Under the top of a welding table, this lengthwise stiffener carries about 7 kN, evenly spread, to two end walls whose inner faces lie 735 mm either side of its middle. From the middle of its upper edge, the top has locating sockets 22 mm across and 3.5 mm deep at ±350 mm; cross ribs 8 mm thick and 160 mm deep pass at ±250 mm, each slotted 80.5 mm down from its upper edge; and each end wall has a seat 10 mm wide and 2 mm deep, reaching 164 mm down, interrupted by a tooling hole centred 85 mm down, behind which bolts need 32 mm across for 15 mm and 28 mm across to 30 mm. Weld seams run along the upper inside corners, and 600 ribs are needed a year.

Plain 8 mm S355 plate, laser cut, gives the whole outline in one operation and a straight edge to carry the top. The rib is 160 mm deep and 1473.7 mm long, which leaves 0.3 mm of play between the seat floors.

Slots open at the bottom to pair with the cross ribs. They are 8.8 mm wide and 80.5 mm deep, so the laps never bottom and both ribs touch the top. Above a slot 79.5 mm of web remains. As a simple beam without help from the top, it sees about 1.14 kN m there, or 135 N/mm².

Each end has a notch 40 mm wide, reaching 40 mm behind the wall, for the bolts. The upper corners are cut back 12 mm to clear the seams. Tabs 20 mm wide and 3 mm high centre themselves in the sockets by their corners. Six windows of 160 x 70 mm save about 4 kg.

The part in CadQuery (millimetres):

```python
"""Long rib."""

import cadquery as cq

LENGTH = 1500
PLATE = 15  # thickness of the top and of the end walls
PITCH = 100
SEAT = 2
REBATE = PLATE - SEAT  # the wall left at every seat: it counts from the outer face, so the rolled thickness drops out
END_PLAY = 0.3  # of a rib between its seats
LONG_SPAN = LENGTH - 2 * REBATE - END_PLAY
RELIEF = 40  # width and depth of the notches that leave room for a bolt behind an end wall's tooling hole
SEAM_CLIP = 12  # corners cut back to clear the seams
TAB, TAB_HEIGHT = 20, 3  # its four corners centre a tab in its socket
RIB_THICK, RIB_DEPTH = 8, 160
CROSS_RIB_Y = 250
SLOT_WIDTH = RIB_THICK + 0.8  # the crossing rib is clamped to the inner flank, the play lies outside
SLOT_DEPTH = RIB_DEPTH / 2 + 0.5  # half laps never bottom, so both ribs seat on the top
WINDOW_LENGTH, WINDOW_HEIGHT, WINDOW_RADIUS, WINDOW_DROP = 160, 70, 15, 105
LONG_WINDOWS = (-590, -380, -110, 110, 380, 590)
LONG_TABS = (-350, 350)
span = LONG_SPAN
crossing = CROSS_RIB_Y
slot_edge = -RIB_DEPTH
windows = LONG_WINDOWS
tabs = LONG_TABS

end, slot = span / 2, crossing + (SLOT_WIDTH - RIB_THICK) / 2

plate = (
    cq.Workplane("XY", origin=(0, -RIB_DEPTH / 2, 0))
    .box(2 * end, RIB_DEPTH, RIB_THICK)
    .edges("|Z and >Y")
    .chamfer(SEAM_CLIP)
)
reliefs = (
    cq.Workplane("XY")
    .pushPoints([(SEAT - end, PLATE - PITCH), (end - SEAT, PLATE - PITCH)])
    .slot2D(2 * RELIEF, RELIEF)
    .extrude(RIB_THICK, both=True)
)
slots = (
    cq.Workplane("XY")
    .pushPoints([(-slot, slot_edge), (slot, slot_edge)])
    .rect(SLOT_WIDTH, 2 * SLOT_DEPTH)
    .extrude(RIB_THICK, both=True)
)
openings = (
    cq.Workplane("XY")
    .pushPoints([(x, -WINDOW_DROP) for x in windows])
    .rect(WINDOW_LENGTH, WINDOW_HEIGHT)
    .extrude(RIB_THICK, both=True)
    .edges("|Z")
    .fillet(WINDOW_RADIUS)
)
tongues = (
    cq.Workplane("XY")
    .pushPoints([(x, 0) for x in tabs])
    .rect(TAB, 2 * TAB_HEIGHT)
    .extrude(RIB_THICK / 2, both=True)
)

result = plate.cut(reliefs).cut(slots).cut(openings).union(tongues)
```
